The live platen of an etch station is cooled by water that runs in a channel milled into its underside. What I need from you is the part that closes this channel and connects it to the supply stem.

All positions are from the platen's centre. The platen is aluminium, 366 x 234 mm with 15 mm corners. Its channel is 8 mm wide and winds out to x ±169, y ±89 mm; its two ends are centred at x ±5.5 mm. Four M6 screws pass at x ±150, y ±85 mm.

From below comes an aluminium stem, 12 mm in diameter, with two 3 mm water bores at x ±2 mm. It also brings the RF current. The stem passes a ceramic plate with a 14.2 mm hole and a ground upper face, on which your part rests. The hole is at room pressure, and all round the plate is vacuum.

An earthed rim leaves 370 x 238 mm of room. Water pressure is at most 5.17 bar, and no joint may leak into the vacuum. Quantity: 12 a year, one per machine.

A water leak into the vacuum is the main risk, so the cover is brazed to the platen over its whole face, and the stem is brazed into the cover. All three are then aluminium and carry the RF current without contacts. The cover is milled from 6061-T6 plate and aged after brazing, which softens it.

It has the platen's full outline, 366 x 234 mm, so the clamping force of the four screws passes straight through to the ceramic.

The stem decides the thickness. Its socket is 12.1 mm wide, for a brazing gap of 0.05 mm, and 6 mm deep. At 8 mm overall, 2 mm remain between socket and channel. Two 4 mm holes at x ±3 mm pierce this web. They lie between the stem's bores at ±2 and the channel's ends at ±5.5, and overlap both.

Round the socket runs a groove for a 1.5 mm O-ring, 18 mm in mean diameter. It seals on the ceramic and keeps the room's air out of the vacuum.

CAD program (CadQuery, mm):

```python
"""Platen cover. Brazed under the platen's channel, with the stem in its socket."""

import cadquery as cq

SHAFT_SEAL = (18, 1.5)
GROOVE_WIDE, GROOVE_DEEP = 1.3, 0.77  # in cords
PLATEN = (366, 234)
PLATEN_HOLES = (300, 170)
PLATEN_COVER = 8
STEM_D = 12
STEM_BORES = [(-2, 0), (2, 0)]
STEM_SOCKETS = (22, 6)


def seal_groove(seal):
    """The groove for a seal in the face at z = 0, with the metal above. The ring hugs the inner wall."""
    size, cord = seal
    return (
        cq.Workplane("XY")
        .circle((size + (2 * GROOVE_WIDE - 1) * cord) / 2)
        .circle((size - cord) / 2)
        .extrude(GROOVE_DEEP * cord)
    )


stem_socket = cq.Workplane("XY").circle((STEM_D + 0.1) / 2).extrude(STEM_SOCKETS[1])

result = (
    cq.Workplane("XY")
    .box(*PLATEN, PLATEN_COVER, centered=(True, True, False))
    .edges("|Z")
    .fillet(15)
    .faces(">Z")
    .workplane(origin=(0, 0, PLATEN_COVER))
    .rarray(*PLATEN_HOLES, 2, 2)
    .hole(6.6)
    .cut(seal_groove(SHAFT_SEAL))
    .cut(stem_socket)
    .pushPoints([(1.5 * x, y) for x, y in STEM_BORES])
    .hole(4)
)
```
